- Keeps hands and metal dust off a toothed belt on the outside of a moving gantry.
- Datum: the large pulley's axis, and the outer face of the plate that carries the drive.
- The plate's lower edge lies only 33 mm below the axis, and rises to both sides.
- Large pulley with belt: 117 mm diameter. Small pulley: 32.3 mm over its flanges, 130.4 mm above, adjustable 2 mm further up.
- Shafts and pulleys end 32.2 mm out from the plate.
- Fixing: two posts inside the belt loop, 72 mm up and 20 mm each side, 35 mm tall, with M5 threads.
- Motor nuts with 14.2 mm flanges sit 34.8 mm each side, at 95.6 and 165.2 mm up. The upper pair must stay reachable.
- No load beyond handling. It comes off for belt changes.
- 80 a year; no forming tools.

The cover is a shallow pan of 1.21 mm sheet, laser-cut and folded. Drawing a rounded pan would need a die, so the outline has eight straight sides that a brake can fold.

The flat is 126 mm wide and 215 mm high. It widens round the large pulley, with 5.7 mm from flange to belt at the sides, and narrows toward the small one. Its top edge at 152 mm clears the small pulley at full adjustment and leaves the upper motor nuts outside. The lower nuts lie just within.

The posts set the flat 35 mm off the plate, 2.8 mm beyond the shaft ends. The flanges are 34 mm deep, so they stop 1 mm short of the plate and do not rub. Each flange ends 3 mm before its corner. Neighbours then fold without touching, and no corner is welded. Two 5.5 mm holes take the screws.

Under the large pulley the cover relies on a larger plate. The belt reaches 58.5 mm below the axis and the plate of the brief only 33 mm, which would leave a gap of 31 mm between plate and flange, open from behind to hands and dust. A lip on the cover can't close it, as it would not pass the large pulley when the cover comes off. So I ask the plate's designer to carry the plate 32.4 mm further down, to the flanges' outer faces. Its new edge runs level at 65.4 mm below the axis, to 29 mm each side. From there it slants up to 65.4 mm each side at 29 mm below the axis, and then goes straight up to the plate's present edge. The flanges then stop 1 mm short of the plate there too. With the present plate the cover does not keep hands and dust off the belt there, so the plate must be changed before the cover is made.

The part in FreeCAD (millimetres):

```python
"""Belt cover.

x and y are measured from the large pulley's axis. z = 0 is the flat's inner face, 35 mm out from the plate, and z points away from the plate.
"""

import math

import FreeCAD as App
import Part
from FreeCAD import Vector

GA18 = 1.21
CLEAR = {4: 4.5, 5: 5.5, 6: 6.6, 8: 9}  # clearance holes
EDGE = 0.3  # break of the open cut edges
POSTS = [(-20, 72), (20, 72)]
GUARD_HALF = [(28, -63), (63, -28), (63, 25), (28, 152)]
GUARD = GUARD_HALF + [(-x, y) for x, y in GUARD_HALF[::-1]]  # flat of the belt cover, over the uncut motor shaft
GUARD_DEPTH, GUARD_RELIEF = 34, 3


def bent(y):
    """Section of a flange across the y axis, x pointing outwards; the bend has an inside radius of GA18."""
    t = GA18
    s = math.sqrt(0.5)
    root_in, root_out = Vector(-t, y, 0), Vector(-t, y, t)
    bend_in, bend_out = Vector(0, y, 0), Vector(0, y, t)
    leg_in, leg_out = Vector(t, y, -t), Vector(2 * t, y, -t)
    tip_in, tip_out = Vector(t, y, -GUARD_DEPTH), Vector(2 * t, y, -GUARD_DEPTH)
    curves = [
        Part.LineSegment(root_in, bend_in),
        Part.Arc(bend_in, Vector(t * s, y, t * s - t), leg_in),
        Part.LineSegment(leg_in, tip_in),
        Part.LineSegment(tip_in, tip_out),
        Part.LineSegment(tip_out, leg_out),
        Part.Arc(leg_out, Vector(2 * t * s, y, 2 * t * s - t), bend_out),
        Part.LineSegment(bend_out, root_out),
        Part.LineSegment(root_out, root_in),
    ]
    return Part.Face(Part.Wire([c.toShape() for c in curves]))


corners = [Vector(x, y, 0) for x, y in GUARD]
sides = list(zip(corners, corners[1:] + corners[:1]))

cover = Part.Face(Part.makePolygon(corners + corners[:1])).extrude(Vector(0, 0, GA18))
# the outline's edges, on both sides of the sheet
cover = cover.makeChamfer(EDGE, [e for e in cover.Edges if abs(e.CenterOfMass.z - GA18 / 2) > 0.1])
for x, y in POSTS:
    cover = cover.cut(Part.makeCylinder(CLEAR[5] / 2, GA18 + 2, Vector(x, y, -1)))

flanges = []
for a, b in sides:
    way = b - a
    flange = bent(GUARD_RELIEF).extrude(Vector(0, way.Length - 2 * GUARD_RELIEF, 0))
    # both ends and the free edge; the end chamfers run on around the bend to the root
    edges = [
        e for e in flange.Edges
        if e.Length > 1.1 * GA18
        and (abs(e.CenterOfMass.y - way.Length / 2) > 1 or e.CenterOfMass.z < -GUARD_DEPTH + 0.01)
    ]
    flange = flange.makeChamfer(EDGE, edges)
    angle = math.degrees(math.atan2(-way.x, way.y))
    flanges.append(flange.rotated(Vector(0, 0, 0), Vector(0, 0, 1), angle).translated(a))

result = cover.multiFuse(flanges).removeSplitter()
Part.show(result)
```
